- Takes charging current from a floor dock into a robot parked above it.
- Each dock pin is sprung, pushes upward and carries 3 A at 19 V. The robot parks within ±5 mm of it.
- The part sits in the robot's ABS floor, 2.5 mm thick, whose outer face is 32 mm above the ground. The hole will be bored to suit. The pin can reach a surface 25 to 35 mm above the ground.
- Inside, an M4 ring terminal, 0.8 mm thick, must be clamped with a washer (0.8 mm) and a locking nut (5 mm). Nobody can hold the part from below while the nut is turned.
- A steel plate lies 10 mm above the floor's outer face, with an opening of 7 mm radius round the part's axis.
- Pins scrape it daily; dust and damp shoes pass near.
- 4,000 a year, two per robot.

Brass conducts well and turns quickly, and 5 µm of nickel keeps the face from tarnishing.

The head is 12 mm across and 2 mm thick, the size of the bar. With its 0.5 mm bevel it leaves a flat of 11 mm, enough for ±5 mm of parking error. Its face lies 30 mm above the ground, in the middle of the pin's reach.

The 6 mm seat is knurled and pressed into a 5.9 mm hole, so the stud stands still under its nut. The terminal should clamp on brass, so that creeping plastic can't loosen the joint. A seat level with the floor's inner face, 2.5 mm up, would miss this: where the moulded floor comes out 0.1 mm thicker, the terminal would clamp on ABS. So the seat is 2.7 mm long, which still leaves it 0.1 mm proud of such a floor.

Above it an M4 stud reaches 10 mm. Terminal, washer and nut end at 9.3 mm, which leaves 0.7 mm of thread showing, one pitch, and keeps the stud from entering the steel plate's opening.

The model, in CadQuery:

```python
"""Charging contact."""

import cadquery as cq

TRAY_T = 2.5
CONTACT_D = 12
CONTACT_T = 2
CONTACT_L = 10
CONTACT_SEAT = 6
CONTACT_SEAT_L = TRAY_T + 0.2  # proud of the floor, even where that is moulded 0.1 thicker, so that the terminal clamps on brass


contact = (
    cq.Workplane("XZ")
    .polyline([
        (0, -CONTACT_T),
        (CONTACT_D / 2 - 0.5, -CONTACT_T),
        (CONTACT_D / 2, 0.5 - CONTACT_T),
        (CONTACT_D / 2, 0),
        (CONTACT_SEAT / 2, 0),
        (CONTACT_SEAT / 2, CONTACT_SEAT_L - 0.3),
        (CONTACT_SEAT / 2 - 0.3, CONTACT_SEAT_L),
        (2, CONTACT_SEAT_L),
        (2, CONTACT_L - 0.5),
        (1.5, CONTACT_L),
        (0, CONTACT_L),
    ])
    .close()
    .revolve(360, (0, 0, 0), (0, 1, 0))
)

result = contact
```
